For the left hip of a powered lifting aid, design the plate on the belt's side of the drive. It closes the frame clamp, carries an encoder and a pad, and gives the leg its hard stop.

From the hip axis, upward:
- four M5 clamp screws at ±11 across, 96.5 and 137.5 up, standing 6 mm out of a 44 mm wide clamp that ends 143 mm up
- pad: M4 screws at ±13, 55 up
- encoder: a 19.9 mm body on the axis, M3 screws at ±14

The leg's part turns 1 mm from your face. Its web is 6 mm thick, with delicate gauges behind it. It has two 12.4 mm wide arc slots at 19 mm radius, 126 degrees long between the centres of their round ends, whose middles lie straight above and below the axis when the wearer stands. The leg must stop at 105 degrees forward and 20 back, against 64 Nm. Ten a year.

The slots invite stops that work in pairs. Two lugs with round ends, 12 mm wide and 12.73 mm long in the direction of travel, stand opposite each other at 19 mm radius. They share the 64 Nm as a pure couple, 1.7 kN each, with no side pull on the plate. The contact lies 3.5 mm above the plate, so each lug bends at 1,684 × 3.5 / 195 = 30 MPa.

The allowed swing has its middle at 42.5 degrees forward. The lower lug therefore stands 42.5 degrees forward of straight down, and the other opposite. The slots would let plain round lugs travel 63 degrees each way, and 0.2 mm of play would add 0.6, so the leg would stop at 106.1 degrees forward and 21.1 back: 1.1 degrees late each way. The lugs' extra 0.73 mm puts 0.365 mm at each end, which is 1.1 degrees at 19 mm radius. That leaves 63 + 0.6 - 1.1 = 62.5 degrees each way, and the leg stops at 105 degrees forward and 20 back. The lugs are 6 mm high: 5 mm engage the web, and the last 1 mm of it keeps them off the gauges.

The plate is 6 mm thick, which takes the full 6 mm of the clamp screws. A 60 mm disc round the axis runs into a 44 mm neck with 20 mm fillets; at 64 Nm the neck bends at 41 MPa across the pad's two M4 holes. Lugs, encoder seat and threads are milled in one set-up from 6061 plate, so the lugs are one with it and need no screws of their own.

The model, in FreeCAD:

```python
"""Hip plate B, for the left hip: the right hip's plate, mirrored.

The hip axis is z, y is up and forward is -x; the lugs point to +z, toward the leg's part.
"""

import math
import FreeCAD as App
import Part
from FreeCAD import Vector

FRAME_Z = 1100
SADDLE_H = 52
SADDLE_L = 44
SADDLE_BOLT = 20.5
HIP_Z = 983
HIP_RANGE = (-20, 105)
HANGER_RISE = FRAME_Z - HIP_Z
HIP_STOP_AT = 19
HIP_STOP_D = 12
HIP_STOP_L = 0.73  # between the centres of a lug's round ends: without it the leg would stop 1.1 degrees late each way
HIP_STOP_H = 6
INNER_PLATE_T = 6
INNER_PLATE_R = 30
HIP_PAD_SCREWS, ENCODER_SCREWS = [(-13, 55), (13, 55)], [(-14, 0), (14, 0)]


def polar(radius, angle):
    return radius * math.cos(math.radians(angle)), radius * math.sin(math.radians(angle))


def circle_of(pcd, count, start=0):
    return [polar(pcd / 2, start + 360 * k / count) for k in range(count)]


def saddle_bolts(x=0, y=0):
    return [(x + dx, y + dy) for dx in (-SADDLE_L / 4, SADDLE_L / 4) for dy in (-SADDLE_BOLT, SADDLE_BOLT)]


def neck(radius, top):
    """A disc with a round-cornered strap up to top, and a fillet where they meet."""
    half, corner, blend = SADDLE_L / 2, 4, 20
    # centre of the right fillet, outside both the disc and the strap
    cx = half + blend
    cy = math.sqrt((radius + blend) ** 2 - cx ** 2)
    mx, my = polar(blend, math.degrees(math.atan2(cy, cx)) / 2)
    k = radius / (radius + blend)
    c = corner * (1 - math.sqrt(0.5))

    def arc(a, b, d):
        return Part.Arc(Vector(*a), Vector(*b), Vector(*d)).toShape()

    def line(a, b):
        return Part.LineSegment(Vector(*a), Vector(*b)).toShape()

    edges = [
        arc((-k * cx, k * cy), (0, -radius), (k * cx, k * cy)),
        arc((k * cx, k * cy), (cx - mx, cy - my), (half, cy)),
        line((half, cy), (half, top - corner)),
        arc((half, top - corner), (half - c, top - c), (half - corner, top)),
        line((half - corner, top), (corner - half, top)),
        arc((corner - half, top), (c - half, top - c), (-half, top - corner)),
        line((-half, top - corner), (-half, cy)),
        arc((-half, cy), (mx - cx, cy - my), (-k * cx, k * cy)),
    ]
    return Part.Face(Part.Wire(edges))


def slot(length, d):
    """A slot along x, centred on the origin; length is between the centres of its round ends."""
    x, r = length / 2, d / 2
    return Part.Face(Part.Wire([
        Part.LineSegment(Vector(-x, -r), Vector(x, -r)).toShape(),
        Part.Arc(Vector(x, -r), Vector(x + r, 0), Vector(x, r)).toShape(),
        Part.LineSegment(Vector(x, r), Vector(-x, r)).toShape(),
        Part.Arc(Vector(-x, r), Vector(-x - r, 0), Vector(-x, -r)).toShape(),
    ]))


HIP_STOPS = circle_of(2 * HIP_STOP_AT, 2, -90 + sum(HIP_RANGE) / 2)


def make_hip_plate():
    """On the belt's side of the right drive: it carries the encoder and the hip pad, and its two lugs stop the hip."""
    plate = neck(INNER_PLATE_R, HANGER_RISE + SADDLE_H / 2).extrude(Vector(0, 0, INNER_PLATE_T))
    lug = slot(HIP_STOP_L, HIP_STOP_D).extrude(Vector(0, 0, HIP_STOP_H))
    turn = App.Rotation(Vector(0, 0, 1), sum(HIP_RANGE) / 2)  # long in the direction of travel
    lugs = [lug.transformed(App.Placement(Vector(x, y, INNER_PLATE_T), turn).toMatrix()) for x, y in HIP_STOPS]
    plate = plate.multiFuse(lugs).removeSplitter()
    holes = []
    for d, points in ((20, [(0, 0)]), (5, saddle_bolts(0, HANGER_RISE)), (4, HIP_PAD_SCREWS), (3, ENCODER_SCREWS)):
        holes += [Part.makeCylinder(d / 2, INNER_PLATE_T, Vector(x, y, 0)) for x, y in points]
    return plate.cut(holes)


piece = make_hip_plate()

result = piece.mirror(Vector(0, 0, 0), Vector(1, 0, 0))
Part.show(result)
```
